The underside of a small waterproof servo is closed by this cover, which comes off for repairs and must keep out 1 m of water; 3,000 are needed a year. Measured from the joint face, it meets a 40.5 x 20 mm body with 2 mm corners and an octagonal opening 17.6 mm wide and 38.1 mm long, whose rebate holds a 0.6 mm seal cord, and four M2 screws at (±18.05, ±7.8) mm from the middle, each with a 3.8 x 1.1 mm head and a 0.5 mm sealing ring. A 16 mm motor at x 10.45 ends 0.6 mm above the joint, its 5 mm tail reaches 0.9 mm below it over a 0.5 mm insulating sheet, and 2.2 mm is free below the joint, where no screw head may stand proud.

The cover must be thin, flat and tight against a seal, so it is milled from 6061-T6: the outside first, then lip and tray in soft jaws.

It is 2.2 mm high up to the joint. The tray leaves a 0.9 mm floor, so the motor's tail presses 0.1 mm into the insulating sheet and cannot short on the metal. A lip 1 mm high, 0.05 mm a side smaller than the body's opening, locates the cover and backs the seal cord from inside. The motor's rim would foul the lip, so a 16.2 mm round is cut out of it there.

Corner reliefs 1.3 mm deep take the 1.1 mm screw heads and leave them 0.2 mm inside the base. Each hole has a seat 0.4 mm deep under the screw head, which squeezes the 0.5 mm ring by 20%. The 0.5 mm of metal left behind that seat bears on the body.

The model, in CadQuery:

```python
"""Bottom cover. Heights are above its underside, so the joint face is at LOW_SEAM; the lip points up."""

import math
import cadquery as cq

LENGTH = 40.5
WIDTH = 20
CORNER_R = 2
LOW_SEAM = 2.2
END_X = 10.25  # the ends of the octagonal lip and tray are centred this far to either side of the middle
RELIEF, RELIEF_DEPTH, RELIEF_END_R = 4.6, 1.3, 0.5
SCREW_INSET = 2.2
LEAD_IN = 0.3
ROOM, ROOM_R = 8.8, 5
LIP = ROOM - 0.05
LIP_HEIGHT = 1
LIP_INSIDE = 7.9
FLOOR = 0.9
DECK_UNDER = 21.8
CASE_SCREW_HOLE = 2.2
SCREW_SEAT_D = 3.2
SCREW_SEAT_DEPTH = 0.4
SCREWS = [(sx * (LENGTH / 2 - SCREW_INSET), sy * (WIDTH / 2 - SCREW_INSET)) for sx in (-1, 1) for sy in (-1, 1)]
STAGE_1 = dict(module=0.3, pinion=11, wheel=55)
STAGE_4 = dict(module=0.4, pinion=12, wheel=42)
OUT_X = -END_X
MID_X = OUT_X + STAGE_4["module"] * (STAGE_4["pinion"] + STAGE_4["wheel"]) / 2
MOTOR_X = MID_X + STAGE_1["module"] * (STAGE_1["pinion"] + STAGE_1["wheel"]) / 2
MOTOR_D = 16
MOTOR_L = 19
MOTOR_ROOM = 0.2


def level(z):
    return cq.Workplane("XY", origin=(0, 0, z))


def octagon_corners(half):
    flat = half * math.tan(math.pi / 8)
    quarter = [(END_X + half, flat), (END_X + flat, half)]
    upper = quarter + [(-x, y) for x, y in reversed(quarter)]
    return upper + [(-x, -y) for x, y in upper]


def octagon_radius(half):
    return ROOM_R + half - ROOM


def octagon(half):
    """The outline of the lip or the tray, given by half its width: its cut corners pass inboard of the four screws."""
    corners = octagon_corners(half)
    return cq.Sketch().polygon(corners + corners[:1]).vertices().fillet(octagon_radius(half))


def foot():
    """The underside of the bottom cover, between the four reliefs of the screw heads."""
    return (
        level(0)
        .rect(LENGTH, WIDTH - 2 * RELIEF)
        .extrude(RELIEF_DEPTH)
        .union(level(0).rect(LENGTH - 2 * RELIEF, WIDTH).extrude(RELIEF_DEPTH))
        .edges("|Z exc (<X or >X or <Y or >Y)")
        .fillet(RELIEF - SCREW_INSET)
        .edges("|Z and (<X or >X or <Y or >Y)")
        .fillet(RELIEF_END_R)
    )


plate = level(RELIEF_DEPTH).rect(LENGTH, WIDTH).extrude(LOW_SEAM - RELIEF_DEPTH).edges("|Z").fillet(CORNER_R)
cover = foot().union(plate)

# Lip and tray, with room for the motor's rim
lip = level(LOW_SEAM).placeSketch(octagon(LIP)).extrude(LIP_HEIGHT).faces(">Z").chamfer(LEAD_IN)
tray = level(FLOOR).placeSketch(octagon(LIP_INSIDE)).extrude(LOW_SEAM + LIP_HEIGHT - FLOOR)
motor_rim = (
    level(DECK_UNDER - MOTOR_L - MOTOR_ROOM)
    .moveTo(MOTOR_X, 0)
    .circle((MOTOR_D + MOTOR_ROOM) / 2)
    .extrude(LIP_HEIGHT)
)
cover = cover.union(lip).cut(tray).cut(motor_rim)

# Screw holes with seats for their rings
screws = level(RELIEF_DEPTH).pushPoints(SCREWS)
cover = cover.cut(screws.circle(CASE_SCREW_HOLE / 2).extrude(LOW_SEAM - RELIEF_DEPTH))
seats = level(RELIEF_DEPTH).pushPoints(SCREWS)
cover = cover.cut(seats.circle(SCREW_SEAT_D / 2).extrude(SCREW_SEAT_DEPTH))

result = cover
```
